This hub joins the flexible cup of a robot's elbow reducer to the arm link below it, through a bearing ring, and passes 56 N m at peak. Heights run from the underside of the cup's boss. The boss is 32 across with a 16 bore and eight holes for M3 screws of class 12.9 on a 24 circle; outside it the cup's thin floor flexes, 0.3 mm above the datum. The bearing's inner ring, 35 bore and 15 wide, has its top at -10 and eight 4.5 mm holes on a 45 circle. The link's face lies at -25.1, with a 35 mm bore 5 deep, matching M4 threads, and a 6 mm dowel at radius 10, in line with one of these threads, that reaches up to -23.1. Friction shims of 0.1 mm (coefficient 0.5) lie on the cup's face and on both ring faces; those at the ring are 52 across. A grease seal's lip runs on a diameter of 56 at -3.3. Needed: 500 a year.

The seal lip wants a smooth track harder than aluminium, and the M3 threads want steel, so the hub is turned from C45. The 56 mm track is plunge ground and the piece blackened.

- Eight M3 screws at about 3.8 kN each hold 8 x 3.8 x 0.5 x 12 = 182 N m through the shim, three times the peak.
- One 34.99 mm journal runs through shim, ring and shim into the link's bore, and centres them all.
- A 15.97 mm pilot centres the cup.
- Outside the boss the face drops to -1, and the M4 heads are sunk below it, so nothing touches the flexing floor.
- The flange's lower edge is a cone from 52.4 to 56 mm. It leads the seal's lip on, and the 52 mm shims stay inside it.
- The dowel hole is 6.1 mm: it only clocks the screws to their threads, while friction carries the torque.

The part in FreeCAD (millimetres):

```python
"""J2 hub."""

import math
import FreeCAD as App
import Part
from FreeCAD import Vector

UP, DOWN = Vector(0, 0, 1), Vector(0, 0, -1)
PITCH = {3: 0.5, 4: 0.7, 5: 0.8, 6: 1, 8: 1.25, 32: 1.5, 36: 1.5}  # ISO coarse threads; 32 and 36 are for cable entries elsewhere on the robot
CLEAR = {3: 3.4, 4: 4.5, 5: 5.5, 6: 6.6, 8: 9}  # ISO 273 medium
CLOSE_PLAY, PLAY, WIDE_PLAY = 0.01, 0.03, 0.1  # the first (H7/h6) comes off the journal's diameter, the second off the cup pilot's; the third widens the dowel hole
LEAD_IN = 0.5


class Holes:
    """Like holes that start at the points and run along way. kind: through, blind or tapped."""

    def __init__(self, name, at, way, d, depth, kind="through", counterbore=()):
        self.name = name
        self.at = at
        self.way = way
        self.d = d
        self.depth = depth
        self.kind = kind
        self.counterbore = counterbore  # diameter, depth


def polar(r, angle):
    return r * math.cos(math.radians(angle)), r * math.sin(math.radians(angle))


def circle_of(count, d, z, first=0.0):
    return [Vector(u, v, z) for u, v in (polar(d / 2, first + 360 * k / count) for k in range(count))]


BEARING_BORE = 35
BEARING_W = 15
BEARING_INNER_CIRCLE = 45
SUNK_M4 = (7.6, 4.4)
HUB_D, HUB_T, HUB_STEP, HUB_PILOT, HUB_SPIGOT = 56, 10, 1, 3, 4
HUB_DOWEL_R, HUB_DOWEL_IN = 10, 7  # clocks the hub's screws to the link's threads
LIP_LEAD_IN = (3.6, 4)
SHIM = 0.1  # friction shims on the cup and on both faces of the inner ring, so that they hold three times the peak torque; HUB_T includes two


class Reducer:
    """A cup-type strain wave set."""

    def __init__(self, screw, boss, bore, boss_circle):
        self.screw = screw
        self.boss = boss
        self.bore = bore
        self.boss_circle = boss_circle


J2_SET = Reducer(screw=3, boss=32, bore=16, boss_circle=24)  # size 20
DOWEL_D = 6
HUB_END = -HUB_T - BEARING_W - HUB_SPIGOT


def hub_holes(gear):
    return [Holes("bearing screws", circle_of(8, BEARING_INNER_CIRCLE, 0), DOWN, CLEAR[4], HUB_T, counterbore=(SUNK_M4[0], SUNK_M4[1] + HUB_STEP)),
            Holes("cup screws", circle_of(8, gear.boss_circle, -SHIM, 22.5), DOWN, gear.screw, gear.screw + 3, "tapped"),
            Holes("dowel", [Vector(HUB_DOWEL_R, 0, HUB_END)], UP, DOWEL_D + WIDE_PLAY, HUB_DOWEL_IN, "blind")]


def hub_profile(gear):
    return [(0, HUB_END), (BEARING_BORE - CLOSE_PLAY, HUB_END, LEAD_IN), (BEARING_BORE - CLOSE_PLAY, SHIM - HUB_T), (HUB_D - LIP_LEAD_IN[0], SHIM - HUB_T), (HUB_D, LIP_LEAD_IN[1] - HUB_T),
            (HUB_D, -HUB_STEP, LEAD_IN), (gear.boss, -HUB_STEP), (gear.boss, -SHIM), (gear.bore - PLAY, -SHIM), (gear.bore - PLAY, HUB_PILOT, LEAD_IN), (0, HUB_PILOT)]


def corners(profile):
    """A turned profile as radius and height, with its chamfers worked out."""
    points, out = [Vector(p[0] / 2, 0, p[1]) for p in profile], []
    for k, p in enumerate(profile):
        if len(p) > 2:
            out += [points[k] + (points[j % len(points)] - points[k]).normalize() * p[2] for j in (k - 1, k + 1)]
        else:
            out.append(points[k])
    return out


def section(profile):
    points = corners(profile)
    return Part.Face(Part.makePolygon(points + points[:1]))


def turned(profile):
    return section(profile).revolve(Vector(0, 0, 0), Vector(0, 0, 1), 360)


def drill_depth(holes):
    """Diameter of the drill, and how deep its full diameter goes in a blind hole."""
    if holes.kind == "tapped":
        return holes.d - PITCH[holes.d], holes.depth + 3 * PITCH[holes.d]
    return holes.d, holes.depth


def drilling(holes):
    """What one of these holes takes away, downward from z = 0."""
    profile = [(0, 0), (holes.d, 0)]
    if holes.counterbore:
        profile = [(0, 0), (holes.counterbore[0], 0), (holes.counterbore[0], -holes.counterbore[1]), (holes.d, -holes.counterbore[1])]
    profile.append((holes.d, -holes.depth))
    if holes.kind == "through":
        profile.append((0, -holes.depth))
    else:
        d, depth = drill_depth(holes)
        if d < holes.d:
            profile += [(d, -holes.depth), (d, -depth)]
        profile.append((0, -depth - d / 2 / math.tan(math.radians(70))))
    return turned(profile)


def drill(part, sets):
    """Cuts these holes into the part."""
    for holes in sets:
        one = drilling(holes)
        turn = App.Rotation(DOWN, holes.way)
        part = part.cut([one.transformed(App.Placement(at, turn).toMatrix()) for at in holes.at])
    return part


profile = hub_profile(J2_SET)
holes = hub_holes(J2_SET)

piece = drill(turned(profile), holes)

result = piece
Part.show(result)
```
